Each blade of a small drone's folding propeller swings on a pin held in a forked plastic hub. Design that pin; 240,000 are needed a year. Heights are from the hub's lower face.

- Lower plate: 0 to 1.9, bore 1.9 mm.
- Blade eye: 1.95 to 4.45, bore 1.9 mm. It must always swing freely.
- Upper plate: 4.5 to 6.3, bore 1.3 mm, with a 0.3 mm chamfer at its top.
- The motor's bell, which turns with the hub, lies 1.9 below the lower face.
- Nothing may stand above the upper plate.
- Pull of the blade at 15,000 rpm: 55 N, square to the pin.
- The pin goes in from below and stays for the propeller's life, outdoors.

The danger is a pin that pinches the blade when it is fixed. So it has a step: a 1.8 mm shoulder carries the blade and seats against the upper plate's underside, and a 1.2 mm tail goes on through. Peening the tail grips the upper plate alone. The head, 2.8 mm across and 0.6 thick, stays 0.2 mm below the lower plate and 1.1 above the bell.

The tail spreads to 1.8 mm in the plate's chamfer and ends 0.05 mm below its face. The shoulder has 0.05 mm a side in the eye.

Each plate takes about half the pull. On the tail that is 28 N over 1.13 mm², 25 MPa of shear. Bending at the step is 28 N x 0.9 mm over 0.17 mm³, about 150 MPa, which low-carbon steel stands. That steel is also soft enough to head from wire and peen. Zinc plating keeps off rust.

The part in CadQuery (millimetres):

```python
"""Blade rivet, drawn with its tail peened. The hub's lower face, the brief's zero, lies at z = 42."""

import cadquery as cq

HUB_Z = (42, 48.3)
HUB_GAP_Z = (43.9, 46.5)
PIVOT_D = 1.8
RIVET_TAIL_D, PEEN, PEEN_SUNK = 1.2, 0.3, 0.05
RIVET_HEAD_D, RIVET_HEAD_Z = 2.8, (41.2, 41.8)
ACROSS = "XZ"  # sketches of the side view; its normal is -y


def spun(profile):
    """Revolves (radius, z) points about Z."""
    return cq.Workplane(ACROSS).polyline(profile).close().revolve(360, (0, 0), (0, 1))


RIVET_BODY = [(0, RIVET_HEAD_Z[0]), (RIVET_HEAD_D / 2 - 0.2, RIVET_HEAD_Z[0]), (RIVET_HEAD_D / 2, RIVET_HEAD_Z[0] + 0.2), (RIVET_HEAD_D / 2, RIVET_HEAD_Z[1]),
              (PIVOT_D / 2 + 0.1, RIVET_HEAD_Z[1]), (PIVOT_D / 2, RIVET_HEAD_Z[1] + 0.1), (PIVOT_D / 2, HUB_GAP_Z[1]), (RIVET_TAIL_D / 2, HUB_GAP_Z[1])]

r, top = RIVET_TAIL_D / 2, HUB_Z[1] - PEEN_SUNK
rivet = spun([*RIVET_BODY, (r, top - PEEN), (r + PEEN, top), (0, top)])

result = rivet
```
